Two of these seals hold a living leaf between them, one stuck to each jaw of a measuring head. That makes 60 a year, plus spares, since they wear and users replace them by hand.

Datum: the middle of the measuring opening. The lower jaw's face is 40 × 30 mm with 5 mm corners. The opening through it is 30 × 20 mm with 3.1 mm corners and must stay clear. The upper jaw's face is flat and larger, with a 34 × 24 mm glass set flush over the same opening.

With the head shut, the faces are 4.2 mm apart, and a stop keeps them from coming closer than 3.5 mm. Springs press with 13 N, or up to 20 N if the slide runs without friction. The seal must follow the leaf's veins without crushing them, and let no air creep through. It works in sun, dust and dew.

The leaf must be sealed by a force that doesn't hurt it, which calls for soft foam with closed cells, since open cells would let air through. The ring takes the whole lower face: 40 × 30 mm outside and 5 mm wide round the opening. That is 587 mm², so 13 N presses with 22 kPa.

At that pressure a soft EPDM foam gives by about 30 %. Two layers of 3 mm in a gap of 4.2 mm are each squeezed by 0.9 mm, which is just that. At the stop they reach 42 %.

The ring is cut flat from self-adhesive sheet. It needs no tool, and a worn one peels off. Both jaws take the same piece.

The part in OpenSCAD (millimetres):

```openscad
// Leaf gasket.

$fn = 96;

WINDOW = [30, 20];
GASKET_WIDTH = 5;
GASKET_THICK = 3;
WINDOW_RADIUS = 3.1;
GASKET_RADIUS = 5;
eps = 0.01;

module centred(size, r) {
    offset(r = r)
        square([size[0] - 2 * r, size[1] - 2 * r], center = true);
}

difference() {
    linear_extrude(GASKET_THICK)
        centred([WINDOW[0] + 2 * GASKET_WIDTH, WINDOW[1] + 2 * GASKET_WIDTH], GASKET_RADIUS);
    translate([0, 0, -eps])
        linear_extrude(GASKET_THICK + 2 * eps)
            centred(WINDOW, WINDOW_RADIUS);
}
```
